This ring lies on each end of a stator core and carries the heads of its twelve coils. Datum: the core's end face and the motor's axis.

The teeth are 6.3 mm wide, and a needle winds 0.75 mm wire round them between radius 26.45 and 36.8. The winding builds up by 2.3 mm at the inner end and 5.0 mm at the outer end. Slot liners stand 2.3 mm out of the core.

At the front, four round posts in the housing, 45.25 mm from the axis on the diagonals, come down to the core's face. They are drafted: their radius is 7.03 mm at the face and 7.17 mm at 9 mm from it. The ring has to clock the stator by them. Inside radius 26.5 the room there is 8.2 mm high. At the rear, a connection board lies on the ring, 9 mm from the core, and a cap with an 82 mm bore goes over both. The cap's inner skirt, 49.9 mm across, ends 7.2 mm from the core.

The wire reaches 130 C. The same ring serves both ends: 16,000 a year.

Twelve saddles with cheeks on a common ring is a shape for a mould, and PPS-GF40 stays stiff under wire tension and at 130 C.

A foot 2.4 mm thick surrounds the liners' 2.3 mm ends. On it each tooth has a saddle whose top is 3.2 mm above the core, 6.1 mm wide, with edges of R0.7 for the wire.

The cheeks follow the coil. At the inner end the wire rises to 3.2 + 2.3 = 5.5 mm, so a 7 mm cheek holds it and stays 1.2 mm under the housing and 0.2 mm short of the cap's skirt. At the outer end it rises to 8.2 mm, and the cheek is 9 mm high, which keeps the board 0.8 mm off the wire, and 16 mm wide.

The rim is 81.6 mm across, which centres the cap with 0.2 mm of play all round. Four notches, of radius 7.25 mm at the foot and 7.35 mm at the top, fit the housing's drafted posts with 0.18 to 0.22 mm. The gate sits on a flat, 0.7 mm back from the rim, so its stub can't touch the cap.

The part in build123d (millimetres):

```python
"""Bobbin ring. Twelve saddles with their cheeks, on one rim. It lies on the stack at z = 0, its foot round the liners' ends.
Its notches round the housing's lands clock the stator."""

import math
from build123d import *

PAD_HALF = 26.5
POCKET_R = 5
LAND_WALL = 2
LAND_AT, LAND_R = (PAD_HALF + POCKET_R + 0.5) * math.sqrt(2), POCKET_R + LAND_WALL
SLOTS = 12
STATOR_BORE = 48
TOOTH = 6.3
SLOT_MOUTH = 2.6
SLOT_CORNER = 0.75
SHOE_TIP, SHOE_ROOT, SLOT_BACK = 24.5, 26, 37.5  # along the tooth
BOBBIN_R, BOBBIN_FOOT, BOBBIN_H, SADDLE_H = 40.8, 2.4, 9, 3.2  # its rim centres the winding cap within the stack's outline
BOBBIN_PLAY, LAND_PLAY = 0.1, 0.25
BOBBIN_FLAT = BOBBIN_R - 0.7  # on the rim; it lies 0.9 off the winding cap, as room for the gate's vestige
COIL_IN, COIL_OUT = 26.45, 36.8
ON_BASE = (Align.CENTER, Align.CENTER, Align.MIN)


def polar(radius, angle):
    return radius * math.cos(math.radians(angle)), radius * math.sin(math.radians(angle))


def circle_of(radius, count, start):
    return [polar(radius, start + 360 * k / count) for k in range(count)]


LANDS_AT = circle_of(LAND_AT, 4, 45)


def level(z):
    return Plane.XY.offset(z)


def cones(places, r0, z0, r1, z1):
    """Drafted bosses or cores that stand at the given (x, y)."""
    with BuildPart() as bosses:
        with Locations(*[(x, y, z0) for x, y in places]):
            Cone(r0, r1, z1 - z0, align=ON_BASE)
    return bosses.part


def slot_corners():
    """One slot, centred on +x: shoe tip, shoe root and back corner of each flank, and the kink of its back."""
    half = 180 / SLOTS
    tip = SHOE_TIP * math.tan(math.radians(half)) - SLOT_MOUTH / 2 / math.cos(math.radians(half))
    flank = [Vector(u, v).rotate(Axis.Z, -half) for u, v in ((SHOE_TIP, tip), (SHOE_ROOT, TOOTH / 2), (SLOT_BACK, TOOTH / 2))]
    return [(p.X, p.Y) for p in flank] + [(SLOT_BACK / math.cos(math.radians(half)), 0)] + [(p.X, -p.Y) for p in reversed(flank)]


def stator_slot():
    inside = STATOR_BORE / 2 - 2
    with BuildSketch() as slot:
        Polygon((inside, -SLOT_MOUTH / 2), *slot_corners(), (inside, SLOT_MOUTH / 2), align=None)
        fillet([v for v in slot.vertices() if abs(v.Y) > SLOT_MOUTH], SLOT_CORNER - 0.1)
    return slot.sketch


inner, outer = COIL_IN - 0.05, COIL_OUT + 0.05
with BuildSketch() as rebate:
    add(stator_slot())
    offset(amount=BOBBIN_PLAY)
with BuildPart() as tooth:
    with BuildSketch(Plane.YZ.offset(inner - 0.5)) as saddle:
        with Locations((0, BOBBIN_FOOT)):
            Rectangle(TOOTH - 2 * BOBBIN_PLAY, SADDLE_H - BOBBIN_FOOT, align=(Align.CENTER, Align.MIN))
        fillet(saddle.vertices().group_by(Axis.Y)[-1], 0.7)
    extrude(amount=outer - inner + 1)
    for middle, width, height in ((inner - 0.75, 8, BOBBIN_H - 2), (outer + 0.75, 16, BOBBIN_H)):
        with BuildSketch(level(BOBBIN_FOOT)):
            with Locations((middle, 0)):
                Rectangle(1.5, width)
        extrude(amount=height - BOBBIN_FOOT, taper=0.6)
with BuildPart() as bobbin:
    with BuildSketch():
        Circle(BOBBIN_R)
        Circle(inner - 1.5, mode=Mode.SUBTRACT)
        with Locations((BOBBIN_FLAT, 0)):
            Rectangle(BOBBIN_R, BOBBIN_R, align=(Align.MIN, Align.CENTER), mode=Mode.SUBTRACT)
        with PolarLocations(0, SLOTS):
            add(rebate.sketch, mode=Mode.SUBTRACT)
            Rectangle(SHOE_ROOT, 6.4, align=(Align.MIN, Align.CENTER), mode=Mode.SUBTRACT)
    extrude(amount=BOBBIN_FOOT)
    with PolarLocations(0, SLOTS, 180 / SLOTS):
        add(tooth.part)
    with Locations(*LANDS_AT):
        Hole(LAND_R + LAND_PLAY)
    add(cones(LANDS_AT, LAND_R + LAND_PLAY, BOBBIN_FOOT, LAND_R + LAND_PLAY + 0.1, BOBBIN_H), mode=Mode.SUBTRACT)

result = bobbin.part
```
